This screw works a wire clamp and must never fall out of its plastic housing. All heights are above the copper bar on which its tip bears; the bar yields at 450 MPa.

A steel loop with an M3 x 0.5 thread climbs the screw. Its tapped roof is 1.97 mm thick overall. The roof's underside is at 1.0 mm with the clamp open and 4.0 mm with it shut, and can sink to 0.3 mm, where the loop rests on a stop.

Above the loop is a 4.5 mm wide chamber from 6.1 to 9.77 mm. It ends in a shoulder round a 3.65 mm tool hole. When the loop is on its stop and the screw against the shoulder, further turning must not load the plastic, yet the screw must find its thread again.

The driver is a 0.6 x 3.5 mm flat blade at up to 0.6 N·m, giving 1,000 N. We need 6,000,000 a year.

At six million a year this is a cold-headed part with a rolled thread, in 23MnB4, hardened and zinc-plated.

The 4.3 mm head turns freely in the chamber but cannot pass the 3.65 mm hole. Its underside is 6.7 mm above the tip, so the shut loop, whose top is at 5.97 mm, stays 0.7 mm below it. The head is 1.8 mm high, with a slot 0.9 mm wide and deep for the blade.

The point is plain for 1.2 mm. With the head at the shoulder, the 8.5 mm long screw has its tip at 1.27 mm and its first thread at 2.47 mm. The sunken roof ends at 2.27 mm, so the threads part by 0.2 mm and the screw spins free. Its point stays 1 mm inside the roof as a guide.

The point is 2.3 mm across, to pass the tapped hole. It bears on the bar with 1,000/4.15 = 241 MPa, well under yield.

The part in build123d (millimetres):

```python
"""Screw. Its origin is the tip, which bears on the bar."""

from build123d import *

THREAD = 3
SHANK = 6.7
DOG_D, DOG_H, POINT_H = 2.3, 0.9, 1.2  # the thread begins at POINT_H
HEAD_D, HEAD_H, HEAD_R, SLOT_W, SLOT_H = 4.3, 1.8, 0.2, 0.9, 0.9

with BuildPart() as screw:
    with BuildSketch(Plane.XZ):
        Polygon((0, 0), (DOG_D / 2, 0), (DOG_D / 2, DOG_H), (THREAD / 2, POINT_H), (THREAD / 2, SHANK),
                (HEAD_D / 2, SHANK), (HEAD_D / 2, SHANK + HEAD_H), (0, SHANK + HEAD_H), align=None)
    revolve(axis=Axis.Z)
    fillet(screw.edges().filter_by(GeomType.CIRCLE).group_by(SortBy.RADIUS)[-1], HEAD_R)
    with Locations((0, 0, SHANK + HEAD_H)):
        Box(2 * HEAD_D, SLOT_W, 2 * SLOT_H, mode=Mode.SUBTRACT)

result = screw.part
```
